The forearm rods of a picking robot end in open sockets that a spring holds on to ball studs, so that a collision can knock them off. Design the socket's body. Datum: the ball's centre, with the rod's axis through it.

- Ball 16 mm, in a plastic liner: a half sphere of 20 mm outside, with a lip reaching 0.5 mm past the ball's middle and a 3 mm stem on its back. The stem's end is spread hot to hold it.
- The ball must come out sideways, square to the rod.
- The stud's neck is 6 mm thick and widens to 14 mm at 31.5 mm from the datum. At work the stud leans up to 60° from square, toward the rod or away from it.
- Carbon rod, 16 mm outside, starting 41 mm from the datum.
- A 5 mm cross pin, 36 mm from the datum, square to rod and stud, is held fast here. It carries two rollers with 21.6 mm between them.
- Load along the rod: 560 N, both ways. Splashes.
- Demand: 1800 a year. Every gram moves at up to 10 g.

Most of this body is round, so it is turned from bar; the open side and the liner's seat are then milled and the pin's hole reamed. It is 7075 because the metal round the ball is thin.

The head is 23 mm across, which leaves 1.5 mm behind the 20 mm seat. When the rod pulls, that half ring is loaded off its centre: 560 N gives about 60 MPa, little for this alloy. One side is cut flat 0.5 mm past the ball's middle, level with the liner's lip, so the ball lifts out sideways. The flat runs 24 mm up from the ball's middle and then curves out on a 10 mm radius, to clear the stud when it leans toward the rod.

The shank narrows to 21 mm to pass between the rollers with 0.3 mm each side. It stays solid round the pin, whose hole is reamed 0.02 under size to grip.

The rod is bonded 16 mm deep in a 16.2 bore: 560 / 804 mm² = 0.7 MPa. The liner's stem passes through the back into a countersink, where it is spread.

CAD program (CadQuery, mm):

```python
"""Rod cup. The ball's centre is the origin; the rod runs along z, and the cup opens toward x. A rod's two cups are bonded on in a jig, which sets their distance and turns them alike."""

import math

import cadquery as cq

LEAD = 0.5  # lead-in chamfers
GLUE_GAP = 0.2  # on the diameter
PRESS = 0.02  # a pressed pin's hole is reamed so much under size
ROD_D = 16
CUP_D, SHANK_D, CUP_L, CUP_TAPER, CUP_LIP, CUP_FLAT_L = 23, 21, 57, (14, 26), 0.5, 24
ROD_START, LINER_D, LINER_STEM_D, STAKE_D, STAKE_Z = 41, 20, 3, 4.4, 11.3
PIN_Z = 36
PIN_D = 5

BORE_R = (ROD_D + GLUE_GAP) / 2
STAKE_SINK = STAKE_D + CUP_D - 2 * STAKE_Z

cup = (
    cq.Workplane("XZ")
    .moveTo(0, -CUP_D / 2)
    .threePointArc((CUP_D / 2 * math.sqrt(0.5), -CUP_D / 2 * math.sqrt(0.5)), (CUP_D / 2, 0))
    .lineTo(CUP_D / 2, CUP_TAPER[0])
    .lineTo(SHANK_D / 2, CUP_TAPER[1])
    .lineTo(SHANK_D / 2, CUP_L - LEAD)
    .lineTo(SHANK_D / 2 - LEAD, CUP_L)
    .lineTo(BORE_R + LEAD, CUP_L)
    .lineTo(BORE_R, CUP_L - LEAD)
    .lineTo(BORE_R, ROD_START)
    .lineTo(0, ROD_START)
    .close()
    .revolve(360, (0, 0, 0), (0, 1, 0))
)

flat = (
    cq.Workplane("XZ")
    .moveTo(CUP_LIP, -CUP_D)
    .lineTo(CUP_LIP, CUP_FLAT_L)
    .tangentArcPoint((CUP_LIP + LINER_D / 2, CUP_FLAT_L + LINER_D / 2), relative=False)
    .lineTo(CUP_LIP + CUP_D, CUP_FLAT_L + LINER_D / 2)
    .lineTo(CUP_LIP + CUP_D, -CUP_D)
    .close()
    .extrude(CUP_D, both=True)
)

result = (
    cup.cut(flat)
    .cut(cq.Workplane("YZ").sphere(LINER_D / 2))
    .cut(cq.Workplane("YZ").circle(LINER_D / 2).extrude(CUP_LIP))
    .copyWorkplane(cq.Workplane("ZY", origin=(-CUP_D / 2, 0, 0)))
    .cskHole(LINER_STEM_D, STAKE_SINK, 90)
    .copyWorkplane(cq.Workplane("XZ", origin=(0, -CUP_D / 2, PIN_Z)))
    .hole(PIN_D - PRESS)
)
```
